- One of two round outputs of a toy motor unit, to which children pin beams. Heights are measured from the unit's mid-plane.
- Driven by a square acetal key, 6.6 mm with 1 mm corner radii, from 4.9 to 7.9 mm. It is fitted from outside once the case is shut, and never comes off.
- It turns in a well in the case, 21.8 mm wide at its floor, which lies at 3.8 mm; the case's face is at 6.5 mm.
- The next beam starts at 12 mm.
- Four pins enter from outside, 8 mm from the axis. They fit 4.9 mm holes and reach down to 4.1 mm, where their lips spread to 5.3 mm.
- A cross axle, 4.78 mm over the tips, passes through the middle; the key's own piece grips it.
- Torque 0.17 N m, 0.5 N m stalled.
- 200,000 a year.

The key is acetal and the joint is permanent, so I mould the drum in acetal too and weld it on. A square socket carries the torque; it is 3.6 mm deep for a 3 mm key, so a gate's scar on the key's end does no harm. A socket as wide as the key all the way down would leave the weld nothing to melt, so only its first 1.5 mm guides the key, with 0.05 mm of play a side. From there on it narrows to 6.2 mm, and the key's last 1.5 mm melts in with 0.2 mm of interference a side. The 0.6 mm beyond the key has room for the melt.

Full-length pins decide the heights. The drum's inner face lies at 4.9 mm, so the lips spring out just behind it, in the 1.1 mm above the well's floor. Inside the well the drum steps down to 20.6 mm, which leaves 0.6 mm all round. The pin holes reach slightly past that step, so I notch it open there. The notch is 3.6 mm wide, so that the wall beside it starts at 0.4 mm. At 2.4 mm it would still leave a sliver of wall on each side, under 0.1 mm thick, which wouldn't mould cleanly and might break off into the well.

Outside the well it is 24 mm across, which leaves about 0.8 mm beyond the holes' counterbores, and less at the rounded rim. It ends at 11.9 mm, clear of the next beam. Four pockets between the holes thin the thick places. The cross hole is wider than the axle here, so it only lets it pass.

CAD program (CadQuery, mm):

```python
"""Drum half."""

from math import radians, sqrt, tan
import cadquery as cq

PITCH = 8
BEAM_HEIGHT = 7.8
HOLE_D, COUNTERBORE_D, COUNTERBORE_DEPTH = 4.9, 6.2, 0.8
CROSS_D, CROSS_ARM = 4.72, 1.85  # at the middle: the tips grip, the flanks drive; cut to fit on trial shots
DRAFT, POCKET_DRAFT = 0.6, 1
SHELL_DRAFT = 1
LEAD_IN = 0.3
DRUM_D, DRUM_HEIGHT, DRUM_EDGE, DRUM_POCKET_D = 24, 23.8, 0.6, 3.2
DRUM_STEP_D = 20.6
DRUM_NOTCH = 3.6  # a narrower one leaves slivers beside the pin holes
DRUM_KEY = 6.6
KEY_CORNER = 1
KEY_SOCKET = 3.6
KEY_GUIDE, KEY_PLAY, KEY_MELT = 1.5, 0.05, 0.2  # the socket guides the key so far, then is welded to it; play and interference a side
NOSE_TOP = 6.5
GEAR_FLOAT = 0.2


def level(z):
    return cq.Workplane("XY", origin=(0, 0, z))


def mirrored(points):
    """A half section and its image below the middle plane, as one run."""
    return [*points, *[(r, -z) for r, z in reversed(points) if z]]


def lean(height, draft=DRAFT):
    return height * tan(radians(draft))


def revolved(points):
    return cq.Workplane("XZ").polyline(points).close().revolve(360, (0, 0, 0), (0, 1, 0))


def cross(z, diameter=CROSS_D, arm=CROSS_ARM):
    r, a = diameter / 2, arm / 2
    t = sqrt(r**2 - a**2)
    return (
        level(z)
        .moveTo(t, -a)
        .threePointArc((r, 0), (t, a))
        .lineTo(a, a)
        .lineTo(a, t)
        .threePointArc((0, r), (-a, t))
        .lineTo(-a, a)
        .lineTo(-t, a)
        .threePointArc((-r, 0), (-t, -a))
        .lineTo(-a, -a)
        .lineTo(-a, -t)
        .threePointArc((0, -r), (a, -t))
        .lineTo(a, -a)
        .close()
        .val()
    )


def cross_bore(depth):
    """A cross hole grips in its middle and opens toward both ends, so that a thumb can push the axle through."""
    mouth = CROSS_D + 2 * lean(depth), CROSS_ARM + 2 * lean(depth)
    return cq.Solid.makeLoft([cross(-depth, *mouth), cross(0), cross(depth, *mouth)], True)


def pin_hole():
    top, floor = BEAM_HEIGHT / 2, BEAM_HEIGHT / 2 - COUNTERBORE_DEPTH
    half = [(HOLE_D / 2 + lean(floor), floor), (COUNTERBORE_D / 2, floor), (COUNTERBORE_D / 2 + lean(COUNTERBORE_DEPTH, POCKET_DRAFT), top), (0, top)]
    return revolved(mirrored([*half[::-1], (HOLE_D / 2, 0)])).val()


DRUM_FROM = PITCH - BEAM_HEIGHT / 2 + COUNTERBORE_DEPTH  # the face behind which a pin's lips spring out


def drum_key(inset, depth):
    side = DRUM_KEY - 2 * inset
    return level(DRUM_FROM).rect(side, side).extrude(depth).edges("|Z").fillet(KEY_CORNER - inset)


under, top = NOSE_TOP + GEAR_FLOAT, DRUM_HEIGHT / 2

drum = revolved([
    (0, DRUM_FROM),
    (DRUM_STEP_D / 2 - lean(under - DRUM_FROM), DRUM_FROM),
    (DRUM_STEP_D / 2, under),
    (DRUM_D / 2, under),
    (DRUM_D / 2 - lean(top - under, SHELL_DRAFT), top),
    (0, top),
]).faces(">Z").edges().fillet(DRUM_EDGE)

notches = (
    level(DRUM_FROM)
    .polarArray(DRUM_STEP_D / 2, 0, 360, 4)
    .rect(HOLE_D / 2, DRUM_NOTCH)
    .extrude(under - DRUM_FROM)
)

pin = pin_hole()
pin_holes = level(PITCH).polarArray(PITCH, 0, 360, 4).eachpoint(lambda loc: pin.moved(loc), True)

pocket = cq.Solid.makeCone(
    DRUM_POCKET_D / 2 - lean(top - under, POCKET_DRAFT), DRUM_POCKET_D / 2, top - under
)
pockets = level(under).polarArray(PITCH - 0.5, 45, 360, 4).eachpoint(lambda loc: pocket.moved(loc), True)

drum = (
    drum.cut(notches)
    .cut(pin_holes)
    .cut(pockets)
    .cut(drum_key(-KEY_PLAY, KEY_GUIDE))
    .cut(drum_key(KEY_MELT, KEY_SOCKET))
)

# the lead-in around the mouth of the key socket
reach = DRUM_KEY / 2 + LEAD_IN
drum = (
    drum.faces("<Z")
    .edges(cq.selectors.BoxSelector((-reach, -reach, DRUM_FROM - 0.1), (reach, reach, DRUM_FROM + 0.1)))
    .chamfer(2 * LEAD_IN)
)

result = drum.cut(cq.Workplane(obj=cross_bore(top)))
```
